A small depth camera rides on a picking head among wet leaves. It needs a cover that keeps leaves and spray off and lets it see forward, under the nozzle.

Datum: the nozzle's axis at its rear seat; x rearward, y sideways toward the mounting plate, z up. The plate's face is at y 32, and its screws come through from behind. The camera stands on it, 42 high, 42 out from the plate and 23 deep, centred at x −12, z −80, looking toward −x. A 26 mm cable sleeve arrives from below at x −12, y 11 and should be held. Its 8 mm harness leaves rearward at z −100, to a box whose side is at x 24. The camera's own 4 mm lead leaves downward.

The nozzle's collar reaches down to z −41. A crate rim passes at z −184. Loads are leaf brushes and cable tugs. Five a year.

The shell combines a hollow, a cable neck and screw bosses, and only five are wanted, so I print it in PA12 powder, which needs no supports or draft.

It is a five-sided box, 50 x 48 x 100 mm with 2.5 mm walls, open toward the plate, which closes it. The camera has 2 mm in front and 3.5 mm beside it. The top at z −50 clears the collar by 9 mm, and the rear wall clears the box by 2 mm. Outer corners have a 10 mm radius so that leaves slide off, and the bottom tapers.

A 34 x 20 mm window faces the lenses. Left open, it would let spray and wet leaf tips reach them, so a clear polycarbonate pane of 38 x 24 x 1 mm is bonded behind it with neutral-cure silicone. The inner corner's curve begins at the window's edge and would tilt a pane laid on the wall, so the pane lies in a seat of 39 x 25 mm, sunk 1 mm into the wall. That leaves at least 1.1 mm of wall there, and the camera keeps its 2 mm but for the silicone's film. Below, a 16 mm neck takes the sleeve in a 26 mm bore; a 20 mm hole above it leaves a shoulder for the sleeve to stop on. That stops it only upward, and a 26 mm bore has no sure grip on a 26 mm sleeve, so a tug could draw it out. A 4 mm hole therefore runs straight across the neck, 8 mm above its end and 10 mm off its middle, for a 2.5 mm cable tie. The tie goes through the sleeve's skin, past the harness, out at the other side and back round the neck. The neck ends at z −166, 18 mm above the crate's rim. Two diagonal bosses hold M4 inserts for screws from behind. Their holes are 5.6 mm, as the usual M4 heat-set insert wants; a 5 mm hole would be 0.6 mm too tight for it. The bosses are 11.2 mm across and clear the camera by 1.4 mm.

The model, in CadQuery, is of the printed shell alone, without pane, tie and inserts:

```python
"""Camera housing. An upright shell, open toward the head plate. With a pane bonded behind its window, it keeps leaves and spray off the head camera, which looks out under the nozzle."""

import cadquery as cq

INSERT_D, INSERT_HOLE = 5.6, 8  # the hole for an M4 heat-set insert, and its depth, to which the bosses add 1
HEAD_BLOCK = (56, 64)
HOUSING_ROWS = [(-50, -28, 22, 48), (-112, -28, 22, 48), (-150, -28, 14, 40)]  # level, from and to along the nozzle, depth from the plate
HOUSING_R, HOUSING_WALL, HOUSING_SCREWS, HOUSING_WINDOW = 10, 2.5, [(15, -57), (-21, -108)], (34, 20)
PANE_SEAT = (1, 39, 25)  # depth in the front wall, width and height, for a pane of 38 x 24 x 1
SLEEVE_D, NECK_D, NECK_L, NECK_AT = 26, 31, 16, (-12, 11)  # the green sleeve is pushed into the housing's neck
TIE_HOLE = (4, 10, 8)  # for the cable tie that holds the sleeve: diameter, way off the neck's middle, and height over its end
CAMERA_LEAD_AT, HARNESS_Z = (7, 26), -100  # where the camera's lead leaves the housing's floor, and the harness its side
HEAD_CAMERA = (23, 42)
HEAD_CAMERA_AT = (-12, -80)

HEAD_BACK = HEAD_BLOCK[1] / 2


def housing_form(inset):
    """The camera housing's outside, or with its wall as the inset, its hollow."""
    sections = []
    for (z, x0, x1, depth), rise in zip(HOUSING_ROWS, (-inset, 0, inset)):
        section = (
            cq.Sketch()
            .rect(x1 - x0 - 2 * inset, depth - inset)
            .vertices("<Y")
            .fillet(HOUSING_R - inset)
            .reset()
        )
        middle = ((x0 + x1) / 2, HEAD_BACK - (depth - inset) / 2, z + rise)
        sections.append(section.moved(cq.Location(cq.Vector(*middle))))
    return (
        cq.Workplane("XY")
        .placeSketch(*sections)
        .loft(ruled=True)
        .faces(">Z")
        .edges("not >Y")
        .fillet(4 - inset)
    )


(_, front, rear, _), floor, eye = HOUSING_ROWS[0], HOUSING_ROWS[-1][0], HEAD_BACK - HEAD_CAMERA[1] / 2
housing = housing_form(0).cut(housing_form(HOUSING_WALL))

screws = cq.Workplane("XZ", origin=(0, HEAD_BACK, 0)).pushPoints(HOUSING_SCREWS)
housing = housing.union(screws.circle(INSERT_D).extrude(INSERT_HOLE + 3))
screws = cq.Workplane("XZ", origin=(0, HEAD_BACK, 0)).pushPoints(HOUSING_SCREWS)
housing = housing.cut(screws.circle(INSERT_D / 2).extrude(INSERT_HOLE + 1))

neck = cq.Workplane("XY", origin=(*NECK_AT, floor)).circle(NECK_D / 2).extrude(-NECK_L)
housing = (
    housing.union(neck)
    .faces("<Z")
    .workplane(centerOption="CenterOfMass")
    .cboreHole(SLEEVE_D - 6, SLEEVE_D, NECK_L, NECK_L + HOUSING_WALL)
)

camera_lead = cq.Workplane("XY", origin=(*CAMERA_LEAD_AT, floor)).circle(3).extrude(HOUSING_WALL)
harness = cq.Workplane("YZ", origin=(rear, eye, HARNESS_Z)).circle(6).extrude(-HOUSING_WALL)
housing = housing.cut(camera_lead).cut(harness)

window = (
    cq.Workplane("YZ", origin=(front, eye, HEAD_CAMERA_AT[1]))
    .rect(*HOUSING_WINDOW)
    .extrude(HOUSING_WALL + 1)
    .edges("|X")
    .fillet(6)
)
sink, wide, high = PANE_SEAT
seat = (  # the seat also cuts into the inner corner's curve
    cq.Workplane("XY", origin=(front + HOUSING_WALL - sink, eye, HEAD_CAMERA_AT[1]))
    .box(sink + 1, wide, high, centered=(False, True, True))
)
housing = housing.cut(window).cut(seat)

tie, aside, up = TIE_HOLE
tie_hole = (
    cq.Workplane("YZ", origin=(NECK_AT[0] - NECK_D / 2, NECK_AT[1] - aside, floor - NECK_L + up))
    .circle(tie / 2)
    .extrude(NECK_D)
)

result = housing.cut(tie_hole)
```
